Rain must not enter the mower's central tower under its control panel. We need the seal between the two, 40 a year.

Take the tower bore's axis as the origin, with x forward:
- The panel's flat underside spans x −45 to 126 and y ±45 mm, with 8 mm corners.
- The tower's bore opens to 82.8 mm at the top. It runs into a cable duct, open to x = 123 and y ±33 mm. The duct's walls are 3 mm thick.
- Six round collars, 7 mm across, stand at (−35, ±35), (48, ±39) and (114, ±39). They hold the panel 2 mm above the tower.

A moving cup and cables pass through the opening. The panel is plastic and is removed for service, so the seal should need little force and be reusable.

The collars fix the closed gap at 2 mm, so I choose soft closed-cell foam 3 mm thick. It is squeezed by a third however hard the screws are tightened, at roughly 20 kPa, which suits a plastic panel. Closed cells don't soak up rain.

It is laser-cut in one piece, so there are no joints to leak and no tool to pay for. The outer edge follows the panel, 171 by 90 mm, which makes it easy to place.

Inside, an 82.8 mm circle and a rectangle reaching x = 123 merge into one opening. This leaves the cup and cables free and keeps foam on the duct's 3 mm walls.

The six holes are 7.2 mm and slip over the collars, which also locate the gasket. The narrowest strips, beside the four duct collars, are 2.4 mm wide, so it needs careful handling when loose.

CAD program (FreeCAD, mm):

```python
"""Cap gasket."""

import FreeCAD as App
import Part
from FreeCAD import Vector

SIDES = (1, -1)  # left, right
GASKET_T = 3
TOWER_D = 90
TOWER_BORE = 80.8
DUCT_X = 126
DUCT_HALF = 36
CAP_CORNER = 8
CAP_SCREWS = ((-35, 35), (48, 39), (114, 39))
CAP_COLLAR_D = 7


def both_sides(points):
    """Each (a, y) and its mirror image (a, -y)."""
    return [(a, side * y) for a, y in points for side in SIDES]


def tower_outline(height):
    """The outline of the control panel, about the tower bore's axis."""
    box = Part.makeBox(DUCT_X + TOWER_D / 2, TOWER_D, height, Vector(-TOWER_D / 2, -TOWER_D / 2, 0))
    corners = [e for e in box.Edges if e.BoundBox.ZLength > height / 2]
    return box.makeFillet(CAP_CORNER, corners)


part = tower_outline(GASKET_T)
part = part.cut(Part.makeCylinder(TOWER_BORE / 2 + 1, GASKET_T))
part = part.cut(Part.makeBox(DUCT_X - 3, 2 * (DUCT_HALF - 3), GASKET_T, Vector(0, -(DUCT_HALF - 3), 0)))
for x, y in both_sides(CAP_SCREWS):
    part = part.cut(Part.makeCylinder(CAP_COLLAR_D / 2 + 0.1, GASKET_T, Vector(x, y, 0)))

result = part.removeSplitter()
Part.show(result)
```
